The owner of a pool robot sets its path with a thumbwheel. I want it to click and to stay where it is left; the load tries to turn it back with about 0.1 N at its rim.

Take the datum on top of a small boss in the hull, at the pilot hole for a 2.9 mm screw. The thumbwheel is 38 mm across and 6 mm wide, with 28 teeth. Its axle is 26.5 mm to the left of the datum and 13.5 mm up, and runs front to back. The wheel's middle plane is 11 mm in front of the datum. Between tooth tips the gaps are 2.2 mm wide. A locating peg, 2 mm across and 1.8 mm high, stands level with the boss, also 11 mm in front of the screw.

It sits in chlorinated water. A year's need is 20,000.

A single leaf does both jobs, if it is thin enough for a finger to push past. I use 0.3 mm of 301 spring steel, which is stainless and gets its spring from cold rolling, so it needs no hardening after forming.

The foot lies flat on the boss. One screw alone would let it turn, so a 2.1 mm hole fits over the peg, 11 mm away.

From the foot the leaf rises at 75 degrees, 5 mm wide and about 14 mm long, and folds into a rounded nose that rests between two teeth. The nose's outer radius is 1.5 mm, so it enters the 2.2 mm gap by only about 0.5 mm. At roughly 2 N/mm, each click then takes about 1 N and 200 MPa, well within what the steel bears for years of use. The tip turns away from the wheel, so it can't catch in either direction.

The blank is pierced and cut in one die, then bent.

The model, in CadQuery:

```python
"""Detent spring. The datum, on top of the boss at the screw, is at (-32, -103, 22); seen from the front, x runs to the right, y to the back and z up."""

import cadquery as cq
from math import cos, pi, radians, sin, sqrt, tan

CLEAR = {2.9: 3.2, 3.5: 3.9, 4: 4.5, 4.2: 4.6}  # clearance holes for screw shanks, by the screw's size
THUMB_X = -58.5
THUMB_Y = -117
THUMB_Z = 35.5
THUMB_R = 19
THUMB_W = 6
THUMB_TEETH = 28
THUMB_LAND = 2.1
DETENT_T, DETENT_R, DETENT_Z, DETENT_ANGLES, DETENT_TIP, DETENT_SCREW_AT = 0.3, 1.2, 22, (75, 65), 2, (-32, -103)
DETENT_Y = (THUMB_Y + 0.5, THUMB_Y + THUMB_W - 0.5)
DETENT_FOOT_X, DETENT_FOOT_Y = (-35, -28.5), -99
DETENT_PEG_AT = (DETENT_SCREW_AT[0], THUMB_Y + THUMB_W / 2)
DETENT_HOLE_D = 2.1


def polar(r, angle):
    return r * cos(radians(angle)), r * sin(radians(angle))


def detent_path():
    """The detent's middle line as (x, z): the toe of its foot, the heel, the nose and the tip."""
    rise, fold = DETENT_ANGLES
    r, z = DETENT_R + DETENT_T / 2, DETENT_Z + DETENT_T / 2
    gap = THUMB_R * sin(pi / THUMB_TEETH) - THUMB_LAND / 2 * cos(pi / THUMB_TEETH)  # half the opening between two teeth
    centre = cq.Vector(THUMB_X + THUMB_R * cos(pi / THUMB_TEETH) + sqrt((DETENT_R + DETENT_T) ** 2 - gap**2) - 0.03, THUMB_Z)
    nose = centre + cq.Vector(*polar(r / cos(radians(fold / 2)), 270 - rise - fold / 2))
    heel = cq.Vector(nose.x + (nose.y - z) / tan(radians(rise)), z)
    tip = nose + cq.Vector(*polar(r * tan(radians(fold / 2)) + DETENT_TIP, 180 - rise - fold))
    return cq.Vector(DETENT_FOOT_X[1], z), heel, nose, tip


rise, fold = DETENT_ANGLES
corners = list(zip(detent_path(), (0, 0, rise, rise + fold), (0, rise, fold, 0)))  # place, angle turned so far, bend


def face(side, radius):
    shifts = [cq.Vector(*polar(side * DETENT_T / 2 / cos(radians(bend / 2)), 90 - turned - bend / 2)) for _, turned, bend in corners]
    return [((at + shift).x, (at + shift).y, radius if bend else 0) for (at, _, bend), shift in zip(corners, shifts)]


profile = face(-1, DETENT_R + DETENT_T) + face(1, DETENT_R)[::-1]
leaf = (
    cq.Workplane("XZ", origin=(0, DETENT_Y[1], 0))
    .polyline([(x, z) for x, z, _ in profile])
    .close()
    .extrude(DETENT_Y[1] - DETENT_Y[0])
)
for x, z, r in profile:
    if r:
        leaf = leaf.edges(cq.selectors.NearestToPointSelector((x, sum(DETENT_Y) / 2, z))).fillet(r)

foot = cq.Workplane("XY", origin=(DETENT_FOOT_X[0], DETENT_Y[0], DETENT_Z)).box(
    DETENT_FOOT_X[1] - DETENT_FOOT_X[0], DETENT_FOOT_Y - DETENT_Y[0], DETENT_T, centered=False
)

result = (
    leaf.union(foot)
    .copyWorkplane(cq.Workplane("XY", origin=(0, 0, DETENT_Z + DETENT_T)))
    .pushPoints([DETENT_SCREW_AT])
    .hole(CLEAR[2.9])
    .pushPoints([DETENT_PEG_AT])
    .hole(DETENT_HOLE_D)
)
```
